Cartons are steered to their lanes by long guides that swing about a fixed hinge, each moved at its free end by a 10 mm pin on a cross carriage. This piece links guide and pin: with the guide straight, the pin is 1,575 mm from the hinge and 25 mm behind the guide's back face, the guide runs on 115 mm past it, and the carriage then goes 550 mm to either side. The pin's shoulder leaves 10 mm under its head, the drive can push with 1.7 kN, and an arm on the carriage stands 156 mm past the pin. Forty are needed a year.

The carriage moves in a straight line and the guide's end in an arc, so the pin must slide along the guide. At full swing the distance from hinge to pin is √(1,575² + 550²) = 1,668 mm, 93 mm more than when straight. I cut a slot with 100 mm between its end centres, starting 3 mm before the straight position, which leaves about 4 mm at the far end.

The plate is 9.5 mm S235, so it turns freely under a head that leaves 10 mm. The slot is 10.3 mm wide. Outside it runs a rim 9.85 mm deep; with the full 1.7 kN at its middle this bends to about 150 MPa, which S235 stands.

One long edge is welded to the guide's back, and the plate ends flush with the guide, short of the carriage's arm. It is a flat laser-cut piece, so turned over it serves the opposite guide.

CAD program (build123d, mm):

```python
"""Swing slot."""

from build123d import *

PLATE = 9.53
PIN_OFFSET = 25
PIN_RIM = 15
SWING_TAIL = 115
SWING_SLOT = (-3, 97)
SWING_PIN = (10, 10)


def outline(*corners):
    with BuildSketch() as sketch:
        with BuildLine():
            Polyline(*corners, close=True)
        make_face()
    return sketch.sketch


def cutouts(windows=(), slots=(), **holes):
    """A sketch of windows (x, y, width, height, radius), slots (x, y, between centres, width) and lists of holes (points, d)."""
    with BuildSketch() as sketch:
        for x, y, width, height, radius in windows:
            with Locations((x, y)):
                RectangleRounded(width, height, radius)
        for x, y, length, width in slots:
            with Locations((x, y)):
                SlotCenterToCenter(length, width)
        for points, d in holes.values():
            if points:
                with Locations(*points):
                    Circle(d / 2)
    return sketch.sketch


start, end = SWING_SLOT
with BuildPart() as lug:
    extrude(outline((start - PIN_RIM, -PIN_OFFSET), (SWING_TAIL, -PIN_OFFSET), (SWING_TAIL, PIN_RIM), (start - PIN_RIM, PIN_RIM)), amount=PLATE / 2, both=True)
    extrude(cutouts(slots=[((start + end) / 2, 0, end - start, SWING_PIN[0] + 0.3)]), amount=PLATE, both=True, mode=Mode.SUBTRACT)

result = lug.part
```
